A drone's flight controller, 56 x 84 x 32 mm and 140 g, sits on a flat aluminium tray. Something must go between the two so that motor buzz does not reach its inertial sensors.

- The rotors turn at 28 Hz in hover. Each has two blades, which beat the air at 56 Hz, and at about 76 Hz at full thrust. The motors' electrical ripple begins near 590 Hz.
- Below about 50 Hz the sensors must follow the airframe, or the control loop suffers.
- The controller has no screw holes; what lies under it must also hold it.
- Nothing may stick out beyond the controller's edges.
- At most 12 mm high.
- 60 a year.

The mount has to be stiff at 28 Hz and soft at 590 Hz, so its natural frequencies should lie between them, and above the blades' beat of 56 to 76 Hz. A foam sheet glued on both faces does that, and needs no screws.

I take 8 mm foam, 52 x 80 mm, which stays 2 mm inside the controller all round. It must be a firm grade, with a modulus of about 0.6 MPa. Its stiffness is then 0.6 x 4,160 / 8 = 312 N/mm. Under 140 g that gives about 238 Hz up and down. Sideways the controller rocks more slowly: 0.6 x 80 x 52³ / (12 x 8) = 70,300 N mm per radian, against 84 kg mm² about its foot, gives 145 Hz, and the foam's shear, with a shear modulus of 0.4 times the other, lowers that to about 115 Hz. Both lie above the blades' beat and well below the ripple, of which about a fifth gets through up and down. At full thrust the beat may still be magnified up to 1.8 times. A soft foam of 0.1 MPa won't do: on it the controller would rock at about 47 Hz, where the sensors must follow the airframe. Foam varies a good deal, so this is to be tested with the motors running.

Four small rubber feet would be softer, but would let the light controller rock, and each would need its own fixing. The full sheet also gives the adhesive 4,160 mm² on each side. For 60 a year the laser cuts it from sheet without a die. The corners are rounded to 5 mm.

The part in build123d (millimetres):

```python
"""Autopilot damper."""

from functools import cache
from build123d import *

Z = Vector(0, 0, 1)
PITCH = {3: 0.5, 4: 0.7, 5: 0.8, 6: 1, 8: 1.25, 10: 1.5, 12: 1.75}
PAD_T = 8
AUTOPILOT = (56, 84, 32)


def drill_depth(hole):
    return hole.depth + 3 * PITCH[hole.d] if hole.kind == "tap" else hole.depth


def bores(holes):
    """What the holes take away. A blind thread has three pitches of core hole under it."""
    solids = []
    for hole in holes:
        plane = Plane(origin=Vector(hole.at) - Vector(hole.along), z_dir=hole.along)
        solids.append(Solid.make_cylinder(hole.d / 2, hole.depth + 1, plane))
        if hole.kind == "tap":
            solids[-1] += Solid.make_cylinder((hole.d - PITCH[hole.d]) / 2, drill_depth(hole) + 1, plane)
        if hole.sink:
            solids[-1] += Solid.make_cone(hole.sink / 2 + 1, 0, hole.sink / 2 + 1, plane)
    return solids


def plate(sketch, thickness, holes=()):
    with BuildPart() as piece:
        extrude(sketch, thickness, dir=Z)
        if holes:
            add(bores(holes), mode=Mode.SUBTRACT)
    return piece.part


def damper_sketch():
    with BuildSketch() as damper:
        RectangleRounded(AUTOPILOT[0] - 4, AUTOPILOT[1] - 4, 5)
    return damper.sketch


@cache
def make_autopilot_damper():
    return plate(damper_sketch(), PAD_T)


result = make_autopilot_damper()
```
